Please design the left shell of a drone's nose. It fairs in the battery. Measure forward from the joint with the fuselage, and up from a level line.

- At the joint the fuselage is 240 mm wide, 131 above the line and 150 below. The shell is bonded to a 3 mm flange ring just ahead of the joint, to a web at 192 to 195, and to the right shell on the centre plane.
- The battery, 90 mm wide, lies from 37 to 197 with its top 10 below the line. To come out it rises 70, moves 25 forward, then lifts clear.
- A removable cover fits outside. Its lower edge rises forward from 33 below the line at 35, heading for 17 below at 405, and ends where it meets the top of the nose, at about 377. An M4 screw at 155, 18 below, enters a bonding nut with a 5.8 mm barrel.

The web brings in 47 N at 3 g. Stay within 430 mm of length. Dry weather; 60 a year.

Sixty a year suits vacuum forming over a simple tool, in ASA, which stands sunlight. Forming the whole nose at once would mean a draw of 383 mm. Split on the centre plane, the draw is only 121 mm, and 1.5 degrees of draft at crown and belly let the sheet off the tool. The wall is 0.95 mm.

The shell runs from a small rounded tip to the fuselage's section. The router cuts the opening for the battery. Its sill lies 18 mm above the cover's lower edge, so the cover laps over it. Its rear edge is about 50 mm ahead of the joint at the sill. The battery's rear end stands at 62 after its slide, so it lifts out with 12 mm to spare. Behind the opening the roof stays closed, which keeps a full rim to bond to the ring.

On the centre plane the two shells meet edge to edge. A bond only 0.95 mm wide can crack when the belly is pressed, so glass tape 20 mm wide is laid in epoxy behind the seam, and each shell has 10 mm of bond. The tape runs along the belly from the ring to the web, from the web round the tip to the opening, and at the roof from the opening to the ring. It stops at web and ring, which are bonded to both shells themselves. It is laid before the nose goes on the fuselage, while the seam can be reached from the rear as well as through the opening.

One 6 mm hole, drilled in a jig, takes the nut's barrel.

The part in build123d (millimetres):

```python
"""Left nose half. x points to the left, y aft and z up from the level line; the joint with the fuselage is at y = -835."""

import math
from bisect import bisect
from functools import cache
from itertools import accumulate
from build123d import *

NOSE_WALL = 0.95
SEAM = 0.08  # half the joint between the two shells, which glass tape 20 wide backs from inside
LEAN = 1.5  # draft at the crown, the belly and the sides of the nose cover
NOSE_TIP, NOSE_SEAM, TAIL_END = -1218, -835, 1613
NOSE_ROWS = [(NOSE_TIP, 9, -58, -40, -49, 2.2, 2.2), (-1214, 22, -72, -24, -49, 2.2, 2.2), (-1204, 37, -88, -3, -48, 2.2, 2.3),
             (-1180, 57, -107, 29, -46, 2.3, 2.5), (-1130, 82, -128, 71, -44, 2.6, 2.8), (-1060, 103, -143, 104, -42, 3.2, 3.1),
             (-980, 115, -150, 123, -42, 4.2, 3.4), (-900, 120, -151, 130, -42, 5.4, 3.6), (NOSE_SEAM, 121, -150, 131, -42, 5.9, 3.6)]
BODY_ROWS = [(NOSE_SEAM, 120, -150, 131, 0, 4.5, 4.5), (-740, 120, -146, 134, 0, 4.5, 4.5), (-520, 120, -136, 141, 0, 4.5, 4.5),
             (-200, 120, -128, 148, 0, 4.5, 4.5), (-40, 120, -125, 148, 0, 4.5, 4.5), (200, 119, -120, 133, 0, 4.5, 4.5),
             (520, 114, -110, 120, 0, 4.5, 4.5), (720, 110, -98, 114, 0, 4.5, 4.5), (880, 110, -79, 103, 0, 4.5, 4.5),
             (1000, 97, -60, 93, 12, 4.3, 4.3), (1130, 82, -34, 87, 26, 4, 4), (1260, 70, -14, 82, 36, 3.8, 3.8),
             (1450, 58, 10, 78, 45, 3.5, 3.5), (1560, 51, 25, 76, 51, 3.2, 3.2), (1598, 44, 31, 73, 52, 3, 3), (TAIL_END, 28, 41, 66, 53, 2.6, 2.6)]
COVERS = {"nose": ((-1240, -17), (-870, -33), 18, 18), "front": ((-733, 74), (-168, 141), 24, 3),
          "rear": ((158, 124), (747, 74), 3, 22), "centre": ((-66, 136), (46, 133), 0, 0)}
COVER_LAP, OPENING_R, ANCHOR_HOLE = 16, 10.5, 6
LATCH_Y = {"nose": -990, "front": -476, "rear": 486}
PLY = 3


def sin(degrees):
    return math.sin(math.radians(degrees))


def tan(degrees):
    return math.tan(math.radians(degrees))


def facing(origin, z_dir, x_dir=None):
    return Plane(origin=origin, x_dir=x_dir, z_dir=z_dir).location


def between(rows, station):
    """The row at any station, on curves that pass through the given rows and never overshoot them."""
    rates = [[(v - u) / (b[0] - a[0]) for u, v in zip(a, b)] for a, b in zip(rows, rows[1:])]
    slopes = [rates[0], *([2 * p * q / (p + q) if p * q > 0 else 0 for p, q in zip(a, b)] for a, b in zip(rates, rates[1:])), rates[-1]]
    k = min(max(bisect([r[0] for r in rows], station) - 1, 0), len(rows) - 2)
    h = rows[k + 1][0] - rows[k][0]
    t = (station - rows[k][0]) / h
    return [(1 + 2 * t) * (1 - t) ** 2 * a + t * (1 - t) ** 2 * h * p + t * t * (3 - 2 * t) * b + t * t * (t - 1) * h * q
            for a, b, p, q in zip(rows[k], rows[k + 1], slopes[k], slopes[k + 1])]


def stations(first, last, count):
    return [first + (last - first) * k / count for k in range(count + 1)]


def body_stations():
    return stations(NOSE_SEAM - 8, TAIL_END - 90, 46)


def hull_row(station, nose=False):
    return between(NOSE_ROWS if nose else BODY_ROWS, station)


def hull_points(station, nose):
    """Evenly spaced points on the left half of a section, from the crown to the belly, each with its outward normal."""
    _, half, belly, crown, mid, above, below = hull_row(station, nose)
    points = []
    for high, power, way in ((crown - mid, above, 1), (mid - belly, below, -1)):
        out = [sin(t) ** (2 / power) for t in stations(0, 90, 200)]
        lean = tan(LEAN) * high if nose and way > 0 else 0
        fine = [((half - lean * rise) * s, mid + way * (high - tan(LEAN) * half * s) * rise) for s, rise in zip(out, out[::-1])]
        run = [0, *accumulate(map(math.dist, fine, fine[1:]))]
        quarter = [(Vector(0, station, fine[0][1]), Vector(0, 0, way))]
        for s in stations(0, run[-1], 8)[1:-1]:
            k = bisect(run, s) - 1
            start, end = (Vector(x, station, z) for x, z in fine[k:k + 2])
            along = (end - start).normalized()
            quarter.append((start + along * (s - run[k]), Vector(-along.Z, 0, along.X) * way))
        points += quarter + [(Vector(half, station, mid), Vector(1, 0, 0))] if way > 0 else quarter[::-1]
    return points


def hull_curve(station, inset=0.0, nose=False, length=0):
    """The left half of a section, inset square to the skin; with a length, what stays clear of the skin that far aft."""
    points = []
    for (point, normal), (ahead, _), (behind, _) in zip(*(hull_points(station + step, nose) for step in (0, -0.5, 0.5))):
        flare = (behind - ahead).dot(normal)
        points.append(point - normal * (inset * math.hypot(1, flare) + max(0, -flare * length)))
    ways = [Vector(way, 0, -tan(LEAN)).normalized() * (points[i] - points[i + way]).length for way, i in ((1, 0), (-1, -1))]
    return Edge.make_spline(points, ways, parameters=list(range(len(points))), scale=False)


def shut(curve, *points):
    """A curve closed by straight lines from its end through the points back to its start."""
    ends = [curve @ 1, *points, curve @ 0]
    return Wire([curve, *(Edge.make_line(a, b) for a, b in zip(ends, ends[1:]))])


@cache
def hull(inset=0.0, nose=False, half=False):
    """The fuselage or the nose, running a little past the seam between them. A half reaches past the centre plane with a drafted skirt."""
    if nose:
        places = [NOSE_TIP + inset + (NOSE_SEAM - 24 - NOSE_TIP - inset) * t ** 1.8 for t in stations(0, 1, 20)] + [NOSE_SEAM + past for past in (-10, -PLY, 0, 4, 8)]
    else:
        places = body_stations() + [TAIL_END - max(left, inset) for left in (50, 24, 10, 4, 0)]
    curves = [hull_curve(y, inset, nose) for y in places]
    if half:
        return Solid.make_loft([shut(c, c @ 1 + Vector(-6, 0, -0.5), c @ 0 + Vector(-6, 0, 0.5)) for c in curves])
    return Solid.make_loft([Wire([c, c.mirror(Plane.YZ)]) for c in curves])


def crossing(curve, axis, value):
    """Where along a curve one coordinate, which only rises or only falls, has a value."""
    low, high = 0, 1
    rising = tuple(curve @ 1)[axis] > tuple(curve @ 0)[axis]
    for _ in range(22):
        mid = (low + high) / 2
        low, high = (mid, high) if (tuple(curve @ mid)[axis] < value) == rising else (low, mid)
    return mid


def on_skin(y, z, nose=False):
    """A place on the left skin, its z axis outward and its x axis down the section."""
    here, behind = (hull_curve(y + step, 0, nose) for step in (0, 1))
    t = crossing(here, 2, z)
    return facing(here @ t, (here % t).cross(behind @ t - here @ t), here % t)


def cover_frame(name):
    """A cover's coordinates: y along its lower edge, from the front end."""
    (y0, z0), (y1, z1), *_ = COVERS[name]
    return Pos(0, y0, z0) * Rot(math.degrees(math.atan2(z1 - z0, y1 - y0)), 0, 0)


def cover_length(name):
    return math.dist(*COVERS[name][:2])


@cache
def latch_place(name):
    """The middle of the lap between a cover and the left skin, where its screw sits."""
    (y0, z0), (y1, z1), sill0, sill1 = COVERS[name]
    t = (LATCH_Y[name] - y0) / (y1 - y0)
    return on_skin(LATCH_Y[name], z0 + (z1 - z0) * t + (sill0 + (sill1 - sill0) * t) * 0.53, name == "nose")


def opening(name):
    """The opening under a cover, seen from the side (y, z)."""
    sill0, sill1 = COVERS[name][2:]
    end = cover_length(name) - COVER_LAP
    points = [(cover_frame(name) * Pos(0, y, z)).position for y, z in ((COVER_LAP, sill0), (end, sill1), (end, 220), (COVER_LAP, 220))]
    with BuildSketch() as sketch:
        Polygon(*[(p.Y, p.Z) for p in points], align=None)
        fillet(sketch.vertices(), OPENING_R)
    return sketch.sketch


left = True

with BuildPart() as part:
    add(hull(0, True, True))
    with Locations((SEAM, NOSE_SEAM - SEAM, 0)):
        Box(200, 500, 400, align=(Align.MIN, Align.MAX, Align.CENTER), mode=Mode.INTERSECT)
    add(hull(NOSE_WALL, True, True), mode=Mode.SUBTRACT)
    extrude(Plane.YZ.offset(-1) * opening("nose"), 150, dir=(1, 0, 0), mode=Mode.SUBTRACT)
    with Locations(latch_place("nose")):
        Cylinder(ANCHOR_HOLE / 2, 8, mode=Mode.SUBTRACT)
    if not left:
        mirror(about=Plane.YZ, mode=Mode.REPLACE)

result = part.part
```
